Each of the microscope's two eyepieces needs a soft cup that shades the eye from room light and keeps glasses and brows off the metal.

It sits on the eyepiece's focusing ring. Take that ring's shoulder, 45.5 mm across, as zero. A plain neck, 36 mm in diameter, rises 6 mm from it. The top of the eye lens lies 2 mm above the shoulder, inside the neck. The eye sees the whole field, 25 mm wide at a focal length of 25 mm, only with its pupil about 14.5 mm above that lens. The cup must stay on while the user turns the ring through it, yet pull off by hand for cleaning, without tools or glue.

At the closest setting the two eyepieces stand 55.3 mm apart, and the user's nose has to fit between the cups.

Faces press on it lightly all day. It is wiped with alcohol at 15 to 35 °C. 200 microscopes a year make 400 cups.

Soft contact and a grip without glue both point to rubber, pressed in a simple mould of two plates.

The bore is 35.2 mm at the foot and is stretched over the 36 mm neck. That is 0.8 / 35.2 = 2.3%, enough to turn with the ring and little enough to pull off by hand. The foot rests on the ring's shoulder.

The cup is 13 mm high, so its rim stands 7 mm beyond the metal neck and 11 mm beyond the eye lens. The wall is 4 to 6 mm thick round the neck, where it has to grip, and thins to 2 mm at the rim, where it has to yield. The rim's edges are rounded for the skin.

The eye sets this height. Its pupil lies some 3 mm behind the front of the eye, so with that front level with the rim it stands 11 + 3 = 14 mm from the lens, within 0.5 mm of the place from which it sees the whole field. A cup 23 mm high would hold it 24 mm from the lens, 9.5 mm too far. Light from the field's edge would then pass 9.5 x 12.5 / 25 = 4.8 mm beside the pupil's middle and miss it, and the user would see only the middle of the picture.

Outside, the cup narrows from 47 mm at the foot to 40 mm at the rim. With the eyepieces at their closest, that leaves 15 mm between the rims for the nose. The bore widens toward the rim as well, so the cup can leave its cavity by the foot, where the plates part.

The part in FreeCAD (millimetres):

```python
"""Eyecup, rim up. The ring's shoulder, on which its foot rests, lies at z = 34."""

import math

import FreeCAD as App
import Part
from FreeCAD import Vector

EYECUP_BEAD_D = 47
EYECUP_BEAD = 3


def outline(*corners):
    """A polygon through (u, v); a third number rounds that corner."""
    points = [Vector(corner[0], 0, corner[1]) for corner in corners]
    ends = []
    arcs = []
    for i, corner in enumerate(corners):
        point = points[i]
        if len(corner) == 3:
            radius = corner[2]
            back = (points[i - 1] - point).normalize()
            ahead = (points[(i + 1) % len(points)] - point).normalize()
            half = back.getAngle(ahead) / 2
            setback = radius / math.tan(half)
            middle = point + (back + ahead).normalize() * (radius / math.sin(half) - radius)
            start, end = point + back * setback, point + ahead * setback
            arcs.append(Part.Arc(start, middle, end).toShape())
            ends.append((start, end))
        else:
            arcs.append(None)
            ends.append((point, point))

    edges = []
    for i, arc in enumerate(arcs):
        if arc:
            edges.append(arc)
        edges.append(Part.LineSegment(ends[i][1], ends[(i + 1) % len(ends)][0]).toShape())
    return Part.Face(Part.Wire(edges))


def turned(*profile):
    """Revolves a profile of (diameter, z) about z."""
    section = outline(*[(corner[0] / 2, *corner[1:]) for corner in profile])
    return section.revolve(Vector(0, 0, 0), Vector(0, 0, 1), 360)


cup = turned((35.2, 34), (EYECUP_BEAD_D, 34), (EYECUP_BEAD_D - 0.5, 34 + EYECUP_BEAD, 0.8), (44, 35 + EYECUP_BEAD, 0.8), (40, 47, 0.8), (36, 47, 0.8), (35.2, 40))

result = cup
Part.show(result)
```
